Each end crossbar of a glass lifter draws out of two rails to suit long panes. This is the sliding member; 800 are needed a year.

Distances are from the rail's mouth.
- The rail is 60 x 60 x 3 mm tube, free inside for 660 mm. A plastic liner at its mouth leaves a 50.9 mm square opening.
- A plastic glider plugs the member's inner end and runs in the rail.
- The crossbar's end plate is welded to the outer end. Fully in, it stands 4 mm outside the mouth.
- Travel is 400 mm, locked every 100 mm by a 10 mm pin that crosses the rail from front to back, 49 mm inside.
- A fixed 6 mm screw enters from behind, 126 mm inside and 14 mm off the centreline. It must keep the member from coming out.
- The cups' line is 40 mm beyond the end plate's inner face and loads each member with 1 kN across, in any direction.

A 50 mm square tube passes the 50.9 mm opening with little play. I take S355 with a 3 mm wall, sawn to 630 mm: fully out, 226 mm still lies in the rail to carry the tipping load.

Five 10.3 mm holes, 100 mm apart, go through front and back for the lock pin; the first is 53 mm from the end plate. A slot 8 mm wide and 408 mm long in the back wall lets the 6 mm screw pass. It ends the travel 1 mm beyond the first and last pin positions, so the pin always finds its hole before the screw stops the tube.

The weakest place when drawn out is the first pin hole outside the rail, where the slot also runs. It lies 393 mm from the cups' line: 1 kN there gives about 70 MPa, well inside S355.

The part in CadQuery (millimetres):

```python
"""Slide tube. x = 0 is its outer end, on the end plate; it runs toward -X into the rail, whose mouth is at x = -4 when it is fully in, and +Y is the back.

The sizes whose names end in _X are measured from the lifter's middle, where the rail's mouth is at 1016.
"""

import cadquery as cq

TUBE = 60
FACE = TUBE / 2
PIN_HOLE = 10.3
CROSSBAR_X = 1060
CLAMP_T = 10
CLAMP_X = CROSSBAR_X - FACE - CLAMP_T
INNER = 50
SLIDE_WALL = 3
SLIDE_L, SLIDE_TRAVEL, SLIDE_STEP = 630, 400, 100
RAIL_PIN_X = 967
SLIDE_STOP_X, SLIDE_STOP_Z, SLIDE_STOP_D, SLIDE_SLOT = 890, 14, 6, 8  # a screw behind the rail, in a slot
SLIDE_OVER = 1  # the stops lie this far past the first and last pin holes


def square_tube(size, wall, start, end):
    """A length of cold-formed square tube along X."""
    bore = size - 2 * wall
    plane = cq.Workplane("YZ").workplane(offset=start)
    outside = plane.rect(size, size).extrude(end - start).edges("|X").fillet(2 * wall)
    inside = plane.rect(bore, bore).extrude(end - start).edges("|X").fillet(wall)
    return outside.cut(inside)


SLIDE_HOLES = [(RAIL_PIN_X - CLAMP_X - k, 0) for k in range(0, SLIDE_TRAVEL + 1, SLIDE_STEP)]
SLOT_MIDDLE, SLOT_L = SLIDE_STOP_X - CLAMP_X - SLIDE_TRAVEL / 2, SLIDE_TRAVEL + 2 * SLIDE_OVER + SLIDE_STOP_D

pin_holes = cq.Workplane("XZ").pushPoints(SLIDE_HOLES).circle(PIN_HOLE / 2).extrude(INNER, both=True)
slot = (
    cq.Workplane("XZ", origin=(0, INNER / 2, 0))
    .center(SLOT_MIDDLE, SLIDE_STOP_Z)
    .slot2D(SLOT_L, SLIDE_SLOT)
    .extrude(2 * SLIDE_WALL)
)

result = square_tube(INNER, SLIDE_WALL, -SLIDE_L, 0).cut(pin_holes).cut(slot)
```
